The sheet-steel front cover of a switchgear circuit breaker needs something firm to close against at its foot. Design the cross-piece that runs along the bottom front edge of the frame.

Datum: the breaker's middle (x), the cover's outer face (y), the wheels' lowest line (z).

- Cover: back face at y 1.5, lower edge at z 52. Two M6 screws at x ±277, z 62 reach 6.5 mm behind it. Its side lips start at z 75 and reach x ±293.
- Frame: the side plates and four partitions leave the space in front of y 7.5 free up to z 70.
- Truck: the front beam's top lies at z 47 and slides past underneath when the breaker is racked.

The load is light: a cover of about 3 kg and the push of a hand on it. Indoor use; 2,000 a year.

This is a flat bar of S235, 586 mm long, 22 mm high and 6 mm thick, laser-cut, drilled and tapped, then welded in and powder-coated with the frame.

The thickness fills the space between the cover's back at y 1.5 and the frame's plates at y 7.5, so the cover lies flat on it and the plates can be welded straight to its rear face. It also gives the M6 screws six full turns, so no nuts are needed in a place that can't be reached once the cover is on.

The lower edge is at z 48, 1 mm above the sliding beam. The upper edge is at z 70, which leaves 5 mm under the cover's side lips. The ends finish at x ±293, in line with those lips.

The part in CadQuery (millimetres):

```python
"""Sill."""

import cadquery as cq

SIDES = (-1, 1)
RIM_X = 293
BASE_Z = 48
SILL_Y, SILL_Z = 7.5, 70
COVER_T = 1.5
COVER_SCREW_X = 277
COVER_SCREW_Z = 62

result = (
    cq.Workplane("XZ", origin=(0, SILL_Y, 0))
    .moveTo(0, (BASE_Z + SILL_Z) / 2)
    .rect(2 * RIM_X, SILL_Z - BASE_Z)
    .pushPoints([(s * COVER_SCREW_X, COVER_SCREW_Z) for s in SIDES])
    .circle(6 / 2)
    .extrude(SILL_Y - COVER_T)
)
```
